The thumb's push on a pipette has to travel down through the hollow volume spindle to the piston. Design the rod that does this. Heights are from the first stop, with the pipette at rest at 5 ml.

- Upper stop: a nut's flat underside at 14.0 mm, with a 3.5 mm hole. A skirt 6.4 mm in bore hangs 2.2 mm below it.
- Piston rod: 3 mm thick, its end at 12.5 mm. It pushes up with 4 to 6.9 N and must be driven down.
- First stop: a plastic face 5.6 mm across with a 3.2 mm hexagonal hole, through which the piston rod passes. It yields 2.5 mm for blow-out.
- Spindle: bore 3.2 mm, from 16 to 87.5 mm, greased.
- Button: a 2.97 mm socket, 8 mm deep, closed at 122.5 mm.

The stroke is 12.5 mm plus 2.5 mm. The rod must stand a 40 N push at the end of it, and 121 °C steam. We make 20,000 pipettes a year.

Both stops act on the rod's lower end, so it needs a head; a plain 3 mm rod would pass through the nut's hole and the first stop. The head is 6 mm across, which leaves 0.2 mm a side in the skirt. It is 1.5 mm thick, exactly the space between piston rod and nut at rest.

The shank is 3 mm, sliding with 0.1 mm a side in the spindle. The whole rod is 110 mm long and ends at the bottom of the button's socket. A small taper at the tip starts it into the press fit. A smooth end would not hold: at 121 °C the polypropylene socket grows about 0.03 mm more than the steel, which is the whole press of a 3 mm rod. So the rod has a diamond knurl 5 mm long, starting 1 mm below the tip and 3.1 mm across its crests. That is 0.13 mm over the socket when cold and still about 0.1 mm over at 121 °C, and it passes through the 3.2 mm spindle.

A 40 N push gives 40/7.1 = 5.7 MPa in the shank and about 3 MPa on the plastic stop.

I have it cold headed from 304 stainless wire. The head takes 6 mm of wire, only twice its diameter, so it upsets without buckling. The knurl is rolled on afterwards. Turning it from 6 mm bar would cut away three quarters of the metal along the shank. The head's edges are rounded to 0.4 mm.

The part in OpenSCAD (millimetres):

```openscad
// Plunger rod, head down. z = 0 is the head's underside, 12.5 mm above the first stop at rest.

$fn = 96;

ROD_D = 3;
HEAD_D = 6;
HEAD_T = 1.5;
ROD_L = 110;

// Diamond knurl that holds the button, drawn as a plain band over its crests.
KNURL_D = 3.1;  // must pass through the 3.2 mm spindle
KNURL_L = 5;
KNURL_TOP = ROD_L - 1;

HEAD_R = 0.4;  // rounding of the head's rims
ROOT_R = 0.2;  // fillet between head and rod

// Points of an arc about c, from angle a0 to a1.
function arc(c, r, a0, a1, n = 12) =
    [for (i = [0 : n]) let (a = a0 + (a1 - a0) * i / n) c + r * [cos(a), sin(a)]];

// The half section (r, z) of the rod.
module profile() {
    polygon(concat(
        [[0, 0]],
        arc([HEAD_D / 2 - HEAD_R, HEAD_R], HEAD_R, -90, 0),
        arc([HEAD_D / 2 - HEAD_R, HEAD_T - HEAD_R], HEAD_R, 0, 90),
        arc([ROD_D / 2 + ROOT_R, HEAD_T + ROOT_R], ROOT_R, 270, 180),
        [[ROD_D / 2, KNURL_TOP - KNURL_L], [KNURL_D / 2, KNURL_TOP - KNURL_L],
         [KNURL_D / 2, KNURL_TOP], [ROD_D / 2, KNURL_TOP]],
        [[ROD_D / 2, ROD_L - 0.5], [ROD_D / 2 - 0.2, ROD_L], [0, ROD_L]]
    ));
}

rotate_extrude() profile();
```
